Joins a gripper to a robot's tool flange. Datum: the flange's face and axis, in mm.
- Flange ISO 9409-1-50-4-M6: 63 across, recess 31.5 wide and 6 deep, four M6 threads 8 deep on a 50 circle at 45°, hole for a 6 mm dowel at x 25.
- Below: four posts of 18 diameter with M6 threads in their ends, on an 80 circle, the first at −14°.
- Outside the flange, 8.4 are free above its face.
- The gripper must return to the same place after a change.
- Load: 118 N and 25 N·m in any direction.
- Its mass counts against the robot's payload.
- 1,000 a year.

Payload decides the material: in 6061-T6 the plate weighs about 0.2 kg, in steel it would be 0.6. Disc and spigot are turned together, and the holes are drilled and reamed afterwards.

The disc is 100 mm across, just enough for the 18 mm posts on their 80 mm circle. The posts' screws enter from above, outside the flange, where their 6 mm heads fit into the free 8.4 mm. The flange's screws enter from below, between the posts.

At 10 mm thick, a post loaded with 25,000 / 80 + 118 / 4 = 342 N, 22.6 mm from the nearest flange screw, bends a strip 18 mm wide with about 26 MPa.

The spigot is 5.5 mm high and 31.38 mm across. Its 0.12 mm of play keeps it from fighting the dowel, which sits in a reamed press hole at x 25.

The model, in build123d:

```python
"""Neck plate."""

import math
from functools import cache
from build123d import *

PIN_PRESS = 0.02
CLEARANCE_HOLE = {2: 2.4, 3: 3.4, 4: 4.5, 5: 5.5, 6: 6.6, 10: 11}
TOOL_CIRCLE = 50
TOOL_RECESS = 31.5
TOOL_DOWEL = 6
NECK_D = 100
NECK_T = 10
POST_CIRCLE = 80
NECK_SPIGOT = 5.5
NECK_PLAY = 0.12  # of the spigot, so that it cannot fight the dowel
DOWN = (Align.CENTER, Align.CENTER, Align.MAX)


def polar(r, angle):
    return r * math.cos(math.radians(angle)), r * math.sin(math.radians(angle))


def circle_of(d, count, start=0):
    return [polar(d / 2, start + k * 360 / count) for k in range(count)]


def outline(points, plane=Plane.XZ):
    """A closed sketch through corners (u, v); a third number chamfers that corner."""
    corners = []
    for k, (u, v, *size) in enumerate(points):
        here, beside = Vector(u, v), (points[k - 1], points[(k + 1) % len(points)])
        corners += [here + (Vector(*p[:2]) - here).normalized() * size[0] for p in beside] if size else [here]
    with BuildSketch(plane) as sketch:
        with BuildLine():
            Polyline(*corners, close=True)
        make_face()
    return sketch.sketch


def turned(*points, mode=Mode.ADD):
    """Revolves a half section (r, z) about z."""
    return revolve(outline(points), Axis.Z, mode=mode)


def holes(places, d, depth):
    """Holes that go in at places which look out of the metal."""
    with Locations(*places):
        Cylinder(d / 2, depth, align=DOWN, mode=Mode.SUBTRACT)


def on_top(points, z):
    return [Pos(x, y, z) for x, y in points]


def tool_screws():
    return circle_of(TOOL_CIRCLE, 4, 45)


def posts():
    return circle_of(POST_CIRCLE, 4, -14)


@cache
def make_neck_plate():
    spigot_r = (TOOL_RECESS - NECK_PLAY) / 2
    with BuildPart() as plate:
        turned((0, -NECK_T), (NECK_D / 2, -NECK_T, 0.5), (NECK_D / 2, 0, 0.5), (spigot_r, 0), (spigot_r, NECK_SPIGOT, 0.8), (0, NECK_SPIGOT))
        holes(on_top(tool_screws() + posts(), 0), CLEARANCE_HOLE[6], NECK_T)
        holes([Pos(TOOL_CIRCLE / 2, 0, 0)], TOOL_DOWEL - PIN_PRESS, NECK_T)
    return plate.part


result = make_neck_plate()
```
